Wanted: the forearm of a desk robot arm, holding an elbow servo and a gripper servo. Datum: elbow axis, along y; x runs to the gripper, z up.

Servo case 22.8 x 12.2 mm, 15.9 mm behind the ear plane. Ears 32.3 mm long, 2.5 mm thick; 2 mm self-tapping screws at 27.8 mm pitch.
- **Elbow servo:** shaft toward +y on the datum axis, ear plane y = 6.4, case middle x = 5.3. Lead leaves rearward at y = -5.6.
- **Elbow pivot screw:** enters at y = -18, z = 0; thread 2.5 x 6 mm.
- **Gripper servo:** shaft up at x = 77, y = 8.65; case middle x = 71.7; ears bear upward at z = -2.5.
- **Second finger:** 11 mm hub running at z = 6.3, x = 77, y = -8.65. Its 3.5 mm shoulder screw seats at z = 4.5, thread as above.

The fork's inner faces are at y = ±20.7; round the elbow pivot screw a spacer reaches in to y = -19. The gripper's lead runs back past the elbow; it has no plug, and is threaded through and soldered last. Elbow torque is 0.18 N m at stall. Keep it light. Indoors; 100 a year.

Weight here costs shoulder torque, so this is an open frame of PLA: 12.6 mm deep, just over the servo's 12.2 mm, with side walls of 2.2 to 3 mm round two empty cells. It narrows to 20 mm between the elbow and the 30.6 mm nose.

It prints top face down. The recess for the gripper servo's ears then opens upward and needs no support, and the finger hub gets a flat face to run on.

The elbow servo goes in from below, past a chamfer, and stops on two sloped ridges that centre it on the pivot. A cone thickens the 3 mm pivot wall to 5.4 mm for the screw's thread. The nose keeps its full depth under the second finger. There a 3.6 mm seat, 1.8 mm deep, supports the screw's shoulder against side load.

The gripper's lead passes an 8 mm hole in the middle rib and a 5 mm hole beside the elbow servo. A notch under the rear wall lets the leads swing.

CAD program (CadQuery, mm):

```python
"""Forearm."""

import cadquery as cq
from math import radians, sin

SERVO_L, SERVO_W = 22.8, 12.2
SERVO_NOSE = 6.1  # output axis to the nearer end
SERVO_MID = SERVO_L / 2 - SERVO_NOSE  # output axis to the middle of the case
SERVO_CORNER = 1
EAR_SPAN = 32.3
EAR_PITCH = 27.8
PILOT_D = 1.6
EAR_PILOT_L = 6.8
PIVOT_L = 5
PIVOT_SEAT = 3.6
PIVOT_PILOT = 2
END_PLAY = 0.3
LEAD_IN = 0.3
POCKET_PLAY = 0.5
POCKET_L, POCKET_W = SERVO_L + POCKET_PLAY, SERVO_W + POCKET_PLAY
SEAT_L = EAR_SPAN + POCKET_PLAY
SEAT_FAR, SEAT_NEAR, SEAT_WALL = 6.4, -18, 3  # ear face, pivot face, pivot wall
SEAT_BOSS_D, SEAT_BOSS_H = 5.4, 2.4  # thickens the wall round the pivot screw
SEAT_LEAD_IN, RIDGE_L, RIDGE_PLAY = 0.6, 14, 0.05  # a chamfer where the servo goes in, and two ridges that centre it where it stops
MITRE = 0.6  # where the taper starts, the near wall's inner corner stands this far along from its outer one
FORE_L, FORE_H, FORE_W, FORE_WALL = 77, 12.6, 20, 2.2
FORE_CORNER, FORE_EDGE = 0.4, 0.3
FORE_STEP_X, CELL_X = 22, 24
TAPER_X = (30, 43.5)
RIB_X, RIB_HOLE = 43, 8
CELL_END_X, CHEEK_T = 68, 1.6
LUG_X, LUG_CHAMFER = 55.6, 2
NOSE_W, NOSE_FAR_X, NOSE_NEAR_X = 30.6, (50.5, 56), (70, 74)
GRIP_EAR_Z = -2.5  # the gripper servo's ears bear here
WALL_LEAD_HOLE = (-11.4, 2.4, 5)  # y, z, diameter
ELBOW_NOTCH_Y, ELBOW_NOTCH_Z = (-14, -3.2), 2.1
MODULE = 1
TEETH = 17
GEAR_CENTRES = MODULE * TEETH + 0.3
GRIP_Y = GEAR_CENTRES / 2
FINGER_TOP = 12.6
IDLER_SINK = (7.6, 3.4)
IDLER_HEAD_Z = FINGER_TOP - IDLER_SINK[1] + END_PLAY


def across(y):
    """The plane at y that is sketched in x and z; it extrudes toward -y."""
    return cq.Workplane("XZ", origin=(0, y, 0))


def seat_pocket(middle):
    """Plan of the pocket for an SG90, with a lead-in at its mouth."""
    half = POCKET_L / 2
    side = [(half, SEAT_NEAR + SEAT_WALL), (half, SEAT_FAR - LEAD_IN), (half + LEAD_IN, SEAT_FAR)]
    return [(middle + x, y) for x, y in side] + [(middle - x, y) for x, y in reversed(side)]


def seat_boss():
    """The cone inside a seat's pivot wall, on the joint's axis."""
    return cq.Workplane(obj=cq.Solid.makeCone(
        SEAT_BOSS_D / 2, SEAT_BOSS_D / 2 + SEAT_BOSS_H, SEAT_BOSS_H,
        cq.Vector(0, SEAT_NEAR + SEAT_WALL + SEAT_BOSS_H, 0), cq.Vector(0, -1, 0)))


def seat_holes(middle):
    """Pilots for the pivot screw on the joint's axis and for the two ear screws of a servo whose middle is at that x."""
    ears = (
        across(SEAT_FAR)
        .pushPoints([(middle - EAR_PITCH / 2, 0), (middle + EAR_PITCH / 2, 0)])
        .circle(PILOT_D / 2)
        .extrude(EAR_PILOT_L)
    )
    pivot = across(SEAT_NEAR).circle(PIVOT_PILOT / 2).extrude(-SEAT_WALL - SEAT_BOSS_H)
    return ears.union(pivot)


def seat_ridges():
    """Two ridges along the upper edges of a seat. The case's round corners stop on their slopes, which centre it on the joint's axis."""
    level = FORE_H / 2 - FORE_EDGE
    tip = (SERVO_L + SERVO_W) / 2 - 2 * SERVO_CORNER + (SERVO_CORNER + RIDGE_PLAY) / sin(radians(45)) - level
    return (
        across(SEAT_FAR - 2 * LEAD_IN)
        .polyline([(tip, level), (tip + 1, level - 1), (tip + 1, FORE_H / 2), (tip + FORE_EDGE, FORE_H / 2)])
        .close()
        .extrude(RIDGE_L)
        .mirror("YZ", union=True)
    )


def seat_mouth():
    """Lead-in for a servo that enters its seat from below, at z = 0: one chamfer for each end of the case and one for the ears."""
    half = POCKET_L / 2
    ends = (
        across(SEAT_FAR)
        .polyline([(-half - SEAT_LEAD_IN, 0), (half + SEAT_LEAD_IN, 0), (half, SEAT_LEAD_IN), (-half, SEAT_LEAD_IN)])
        .close()
        .extrude(SEAT_FAR - SEAT_NEAR - SEAT_WALL)
    )
    ears = (
        cq.Workplane("YZ", origin=(-SEAT_L / 2, 0, 0))
        .polyline([(SEAT_FAR - SEAT_LEAD_IN, 0), (SEAT_FAR, 0), (SEAT_FAR, SEAT_LEAD_IN)])
        .close()
        .extrude(SEAT_L)
    )
    return ends.union(ears)


def make_forearm():
    rear, waist, nose = SERVO_MID - SEAT_L / 2, FORE_W / 2, NOSE_W / 2
    grip_x = FORE_L - SERVO_MID
    front, inside, wall_y = grip_x + SEAT_L / 2, waist - FORE_WALL, SEAT_NEAR + SEAT_WALL
    pocket_y = GRIP_Y - POCKET_W / 2
    cheek_y = pocket_y - CHEEK_T

    arm = (
        cq.Workplane("XY", origin=(0, 0, -FORE_H / 2))
        .polyline([
            (rear, SEAT_NEAR), (TAPER_X[0], SEAT_NEAR), (TAPER_X[1], -waist), (NOSE_NEAR_X[0], -waist),
            (NOSE_NEAR_X[1], -nose), (front, -nose), (front, nose), (NOSE_FAR_X[1], nose), (NOSE_FAR_X[0], waist),
            (FORE_STEP_X, waist), (FORE_STEP_X, SEAT_FAR), (rear, SEAT_FAR)])
        .close()
        .extrude(FORE_H)
        # SG90 pockets, open to the far side
        .polyline(seat_pocket(SERVO_MID))
        .close()
        .cutBlind(FORE_H)
        .polyline([
            (grip_x - POCKET_L / 2, pocket_y), (grip_x + POCKET_L / 2, pocket_y),
            (grip_x + POCKET_L / 2, pocket_y + SEAT_L), (grip_x - POCKET_L / 2, pocket_y + SEAT_L)])
        .close()
        .cutBlind(FORE_H)
        # Two open cells
        .polyline([(CELL_X, wall_y), (TAPER_X[0] + MITRE, wall_y), (RIB_X, -inside), (RIB_X, inside), (CELL_X, inside)])
        .close()
        .cutBlind(FORE_H)
        .polyline([
            (RIB_X + FORE_WALL, -inside), (CELL_END_X, -inside), (CELL_END_X, cheek_y), (LUG_X + LUG_CHAMFER, cheek_y),
            (LUG_X, cheek_y + LUG_CHAMFER), (LUG_X, inside), (RIB_X + FORE_WALL, inside)])
        .close()
        .cutBlind(FORE_H)
        .edges("|Z")
        .fillet(FORE_CORNER)
        .faces("|Z")
        .edges()
        .chamfer(FORE_EDGE)
    )

    # The elbow servo goes in from below and stops on the ridges
    arm = arm.union(seat_ridges().translate((SERVO_MID, 0, 0)))
    arm = arm.cut(seat_mouth().translate((SERVO_MID, 0, -FORE_H / 2)))

    # Recess for the gripper servo's ears
    arm = arm.cut(
        cq.Workplane("XY")
        .box(FORE_L, NOSE_W, FORE_H, centered=False)
        .translate((grip_x - SEAT_L / 2, pocket_y - LEAD_IN, GRIP_EAR_Z - FORE_H))
    )
    half = POCKET_L / 2
    arm = arm.cut(
        across(pocket_y)
        .polyline([
            (grip_x - half - LEAD_IN, GRIP_EAR_Z), (grip_x + half + LEAD_IN, GRIP_EAR_Z),
            (grip_x + half, GRIP_EAR_Z + LEAD_IN), (grip_x - half, GRIP_EAR_Z + LEAD_IN)])
        .close()
        .extrude(-NOSE_W)
    )
    top = cq.Workplane("XY", origin=(0, 0, FORE_H / 2))
    arm = (
        arm.copyWorkplane(top)
        .pushPoints([(grip_x - EAR_PITCH / 2, GRIP_Y), (grip_x + EAR_PITCH / 2, GRIP_Y)])
        .hole(PILOT_D)
    )

    # Seat and pilot for the idler's pivot screw
    arm = (
        arm.copyWorkplane(top)
        .pushPoints([(FORE_L, -GRIP_Y)])
        .cboreHole(PIVOT_PILOT, PIVOT_SEAT, FORE_H / 2 - IDLER_HEAD_Z + PIVOT_L)
    )
    arm = arm.union(seat_boss()).cut(seat_holes(SERVO_MID))

    # Ways for the leads: holes in the middle rib and the cross wall, a notch under the rear wall that they swing through as the elbow straightens
    arm = arm.cut(cq.Workplane("YZ", origin=(RIB_X, 0, 0)).circle(RIB_HOLE / 2).extrude(FORE_WALL))
    arm = arm.cut(
        cq.Workplane("YZ", origin=(CELL_X, 0, 0))
        .center(*WALL_LEAD_HOLE[:2])
        .circle(WALL_LEAD_HOLE[2] / 2)
        .extrude(SERVO_MID + POCKET_L / 2 - CELL_X)
    )
    return arm.cut(
        cq.Workplane("XY")
        .box((SEAT_L - POCKET_L) / 2, ELBOW_NOTCH_Y[1] - ELBOW_NOTCH_Y[0], FORE_H, centered=False)
        .translate((rear, ELBOW_NOTCH_Y[0], ELBOW_NOTCH_Z - FORE_H))
    )


result = make_forearm()
```
